Each side of a toy robot wears a rigid pod that looks like a track. Design it so that one shape, turned over, fits the other side. x runs outward from the robot's middle; u runs rearward along the line of two sham hubs, from the front one; v is across it.

- Body: its side is at x = 21.2. Two bosses, 4.4 mm across and drilled for 2 mm screws, end at x = 27, at u = 16.6 and 33, v = 0. They stand on upright gussets that reach out to x = 24.8.
- Axle: a loose 1.5 mm pin ends at x = 21, u = 25.7, v = 5.8 below the line. It must not slide out.
- Cover panel: back at x = 33.5, face at 35, end radii 10.4 and 8.1 about u = 0 and 46. The hubs show through holes of 15.2 and 10.2 mm, with 3.3 mm slots pointing at each other, to 13.3 and 9.4 mm from the centres. Pegs, 4.2 mm along u and 3 across, at u = 10.2, v = ±6.8; catches, 4 mm wide, at (17, ±6.4) and (37.8, ±5.6), their outer faces 1.5 mm farther from the line, with 0.6 mm barbs that point away from it, 5.7 mm behind the panel's back.
- Paper: 15 mm under the front hub; the line falls 2.7 degrees rearward. Stay 1.5 mm clear.
- Pull: 70 N outward or upward.
- 400,000 a year.

One shape for both sides means symmetry about the hub line, so every feature is mirrored across it. The axle end lies below the line on one side and above it once the pod is turned over. I therefore run a rib 7.3 mm both ways; its edge stands 0.4 mm off the pin and shuts it in.

The pod is an ABS shell, open toward the body, with 1.2 mm walls that draft toward the opening. End radii of 12.8 and 10.5 mm leave about 2 mm over the paper.

Two tubes take the body's bosses in sockets 2 mm deep, so a sideways knock goes into the bosses and not only into the screws. A 70 N pull outward gives each screw 35 N only if it acts midway between them. At the nose, u = -12.8, it pries on the rear boss and gives the front screw 70 x 45.8 / 16.4 = 195 N. The 3.8 mm head would have to shear π x 3.8 x 1.3 = 15.5 mm² of the seat, which is 1.3 mm thick; that makes 13 MPa, and ABS bears about 20. The panel covers the wells.

The hubs are part of the pod and stand 0.7 mm proud of the panel. Cores that ended level with the panel's back would leave their faces 2.2 mm thick and the tongues solid, 3.6 mm thick, on 1.2 mm walls, and both would sink. I therefore core the hubs from inside to x = 34.5, which leaves their faces and sides 1.2 mm thick. The dishes are only 0.3 mm deep, so that 0.9 mm stays behind them. In each tongue a core 1.1 mm wide runs to the same depth, and leaves 1 mm at its sides and 1.3 mm over it. Ledges beside four of the six windows hold the catches' barbs.

The model, in CadQuery:

```python
"""Pod. A dummy track, open toward the body; turned over, it is the other side's."""

import math
import cadquery as cq

DRAFT, FINE_DRAFT = 1, 0.8  # degrees: walls, tubes and bores; rib and ledges
RIB, INSIDE_R = 1.2, 0.6
PLAY = 0.1  # a side, between mouldings that sit in each other
CLEAR = 2.2
BOSS = 4.4
WELL = 4.4
SEAT = 1.3  # plastic under a screw's head
BODY_X = 21.2
POD_AT, POD_TILT, HUB_SPAN = (-15.4, 15), 2.7, 46
POD_R, PANEL_R = (12.7, 10.4), (10.4, 8.1)  # front, rear
POD_IN = BODY_X + 0.2
POD_OUT = 34.7
PANEL_BACK = 33.5
HUB_FACE = 35.7
HUB_D, HUB_DISH, HUB_TAB, HUB_TAB_WIDE = (15, 10), (7.6, 5.2), (13.2, 9.3), 3.1
WINDOW, PEGS = (4.4, 3.2), [(10.2, s * 6.8) for s in (1, -1)]
CATCHES = [(u, s * v) for u, v in ((17, 6.4), (37.8, 5.6)) for s in (1, -1)]
CATCH_LONG = 5.5
POD_WALL, POD_SCREWS, POD_SEAT, POD_SOCKET = 1.2, (16.6, 33), 27, 2
TYRE_D = 16
AXLE_Y = 10
AXLE_Z = TYRE_D / 2
PIN = 1.5


def outward(x):
    return cq.Workplane("YZ", origin=(x, 0, 0))


def inward(x):
    """Looks along -x; its z runs the other way."""
    return cq.Workplane(cq.Plane((x, 0, 0), (0, 1, 0), (-1, 0, 0)))


def track_outline(plane, radii, grow=0):
    """Two circles on the hubs, and the straight runs between them."""
    front, rear = (r + grow for r in radii)
    c = (front - rear) / HUB_SPAN
    s = math.sqrt(1 - c**2)
    return (
        plane.moveTo(front * c, front * s)
        .threePointArc((-front, 0), (front * c, -front * s))
        .lineTo(HUB_SPAN + rear * c, -rear * s)
        .threePointArc((HUB_SPAN + rear, 0), (HUB_SPAN + rear * c, rear * s))
        .close()
    )


def hub_tabs(plane, grow=0, start=(0, 0)):
    """The tongues that point from each hub toward the other."""
    wide = HUB_TAB_WIDE + 2 * grow
    for at, way, reach, root in zip((0, HUB_SPAN), (1, -1), HUB_TAB, start):
        middle = at + way * (root + reach - HUB_TAB_WIDE / 2) / 2
        plane = plane.pushPoints([(middle, 0)]).slot2D(reach - root - HUB_TAB_WIDE / 2 + wide, wide)
    return plane


screws, inside = [(u, 0) for u in POD_SCREWS], PANEL_BACK - POD_WALL - PLAY
_, axle_y, axle_z = (
    cq.Location((0, 0, 0), (1, 0, 0), POD_TILT)
    * cq.Location((0, AXLE_Y - POD_AT[0], AXLE_Z - POD_AT[1]))
).toTuple()[0]

pod = (
    track_outline(outward(POD_IN), POD_R, 0.1)
    .extrude(POD_OUT - POD_IN, taper=DRAFT)
    .edges(">X")
    .fillet(0.7)
)
cavity = (
    track_outline(outward(POD_IN), POD_R, 0.1 - POD_WALL)
    .extrude(inside - POD_IN, taper=DRAFT)
    .edges(">X")
    .fillet(INSIDE_R)
)
pod = pod.cut(cavity).cut(track_outline(outward(PANEL_BACK), PANEL_R, PLAY).extrude(2))

hubs = hub_tabs(outward(PANEL_BACK)).extrude(HUB_FACE - PANEL_BACK)
for at, d in zip((0, HUB_SPAN), HUB_D):
    hubs = hubs.union(outward(PANEL_BACK).pushPoints([(at, 0)]).circle(d / 2).extrude(HUB_FACE - PANEL_BACK))
pod = pod.union(hubs).edges(">X").chamfer(0.3)

core_deep = HUB_FACE - POD_WALL - inside
for at, d, dish in zip((0, HUB_SPAN), HUB_D, HUB_DISH):
    pod = pod.cut(inward(HUB_FACE).pushPoints([(at, 0)]).circle(dish / 2).extrude(0.3, taper=20))
    # cores that leave the hubs' faces and sides as thick as the walls
    pod = pod.cut(
        outward(inside).pushPoints([(at, 0)]).circle(d / 2 - POD_WALL).extrude(core_deep, taper=DRAFT)
    )
# the tongues' cores, as deep as the hubs'
pod = pod.cut(hub_tabs(outward(inside), -1).extrude(core_deep, taper=DRAFT))
pod = pod.union(hub_tabs(outward(HUB_FACE - 1), -0.05, (2.8, 0)).extrude(1.1, taper=18))

# screw wells, with sockets for the body's bosses
pod = pod.union(
    inward(inside)
    .pushPoints(screws)
    .circle((WELL + 2 * RIB + 0.2) / 2)
    .extrude(inside - POD_SEAT + POD_SOCKET, taper=DRAFT)
)

# a rib whose edge shuts the axle in; it is thickest at its root
rib_draft = 2 * (inside - POD_IN) * math.tan(math.radians(FINE_DRAFT))
pod = pod.union(
    inward(inside)
    .center(axle_y, 0)
    .rect(RIB - 2 * PLAY + rib_draft, 2 * (PIN - axle_z) + rib_draft)
    .extrude(inside - POD_IN, taper=FINE_DRAFT)
)

for plane, d in ((outward(POD_SEAT + SEAT), WELL - 0.2), (inward(POD_SEAT), BOSS + 2 * PLAY)):
    pod = pod.cut(
        plane.pushPoints(screws).circle(d / 2).extrude(PANEL_BACK - POD_SEAT - SEAT + PLAY, taper=-DRAFT)
    )
pod = pod.cut(outward(POD_SEAT).pushPoints(screws).circle(CLEAR / 2).extrude(PANEL_BACK - POD_SEAT))
pod = pod.cut(outward(POD_SEAT).pushPoints(PEGS + CATCHES).rect(*WINDOW).extrude(PANEL_BACK - POD_SEAT))

# ledges beside the windows, for the panel's catches
pod = pod.union(
    inward(inside)
    .pushPoints([(u, v + math.copysign((WINDOW[1] + RIB) / 2 - 0.05, v)) for u, v in CATCHES])
    .rect(WINDOW[0], RIB - PLAY)
    .extrude(CATCH_LONG - PANEL_BACK + inside, taper=FINE_DRAFT)
)

result = pod
```
